- Joins the turning bell of a drone motor to its bearings and holds the propeller.
- Heights are from the motor's mounting face.
- Bearings: bore 5 mm, at 3.5 to 8.5 and 20.5 to 25.5. The shaft must slide in by hand.
- An M3 screw and washer hold the lower bearing's inner ring from below.
- Above the upper bearing: a 0.2 mm shim and an O-ring, 5 mm bore and 1 mm cord, which preload the bearings.
- Bell cap: 6 mm bore, 28 to 32, pressed on.
- Propeller: 5 mm bore, 32 to 41, centred by the shaft and clamped by an M5 lock nut 6.2 mm high.
- Load: 35 N of thrust upward, at 13,500 rpm.
- Outdoors, 4,000 a year.

Bearings that slide on and a centred propeller call for accurate, hard diameters. I turn the shaft from stainless steel 420, which can be hardened and resists rust, and then grind it.

The journal is 4.99 mm nominal. That small play lets the preload move the inner rings. A 7.6 mm collar starts 1 mm above the upper bearing. Less the shim, the O-ring has 0.8 mm, so it is squeezed by a fifth.

The collar's upper face is at 28, where the cap sits. The propeller nut pulls hub and cap down onto it, so the 6.03 mm press seat doesn't have to hold the clamping force.

Above the cap, a 4.98 mm stud centres the propeller. M5 thread covers the top 13 mm, from 39 to 52. It starts 2 mm below the hub's top, so the nut can always tighten.

The M3 thread in the foot is 7 mm deep and leaves a 1 mm wall, which sees under 3 MPa from the thrust. The top end has a 2 mm hollow.

CAD program (CadQuery, mm):

```python
"""Motor shaft."""

import math
import cadquery as cq

M3 = 3
M3_CORE = 2.5
DRILL_POINT = math.tan(math.radians(31))  # depth of a 118 degree point over its radius
STATOR_H = 15
STATOR_Z = 10.5
TUBE_TOP = STATOR_Z + STATOR_H
BEARING_BORE = 5
BEARING_W = 5
JOURNAL_D = BEARING_BORE - 0.01  # 5 f5: 0.002 to 0.015 of play, so that the preload slides the inner rings
BEARING_Z = (3.5, TUBE_TOP - BEARING_W)
SHIM_T = 0.2
ORING_ROOM = 0.8
COLLAR_D, COLLAR_Z = 7.6, TUBE_TOP + SHIM_T + ORING_ROOM
CAP_Z = 28
SEAT_Z = 32
CAP_BORE = 6
SHAFT_PRESS = 0.03
SHAFT_D = 5
SHAFT_TOP = 52
STUD_D = SHAFT_D - 0.02  # centres the propeller
SHAFT_HOLLOW, SHAFT_HOLLOW_DEEP, SHAFT_TAPPED, SHAFT_DRILLED = 2, 6, 7, 9
LEAD_IN = 0.3


def revolved(points):
    """A half section of (radius, z), to be turned about z."""
    return cq.Workplane("XZ").polyline(points).close()


def tapped_hole(thread, drilled):
    """Half section of a blind M3 hole that runs up from z = 0, from its drill point to its mouth."""
    return [(0, drilled + M3_CORE / 2 * DRILL_POINT), (M3_CORE / 2, drilled), (M3_CORE / 2, thread), (M3 / 2, thread), (M3 / 2, 0)]


r, stud, seat, foot, c = JOURNAL_D / 2, STUD_D / 2, (CAP_BORE + SHAFT_PRESS) / 2, BEARING_Z[0], LEAD_IN
hollow = SHAFT_TOP - SHAFT_HOLLOW_DEEP
shaft = revolved(
    [(x, foot + z) for x, z in tapped_hole(SHAFT_TAPPED, SHAFT_DRILLED)]
    + [(r - c, foot), (r, foot + c), (r, COLLAR_Z), (COLLAR_D / 2, COLLAR_Z), (COLLAR_D / 2, CAP_Z), (seat, CAP_Z), (seat, SEAT_Z - 2 * c),
       (seat - c, SEAT_Z - c), (stud, SEAT_Z - c), (stud, SHAFT_TOP - 0.6), (stud - 0.6, SHAFT_TOP), (SHAFT_HOLLOW / 2, SHAFT_TOP),
       (SHAFT_HOLLOW / 2, hollow), (0, hollow - SHAFT_HOLLOW / 2 * DRILL_POINT)]
).revolve(360, (0, 0, 0), (0, 1, 0))

result = shaft
```
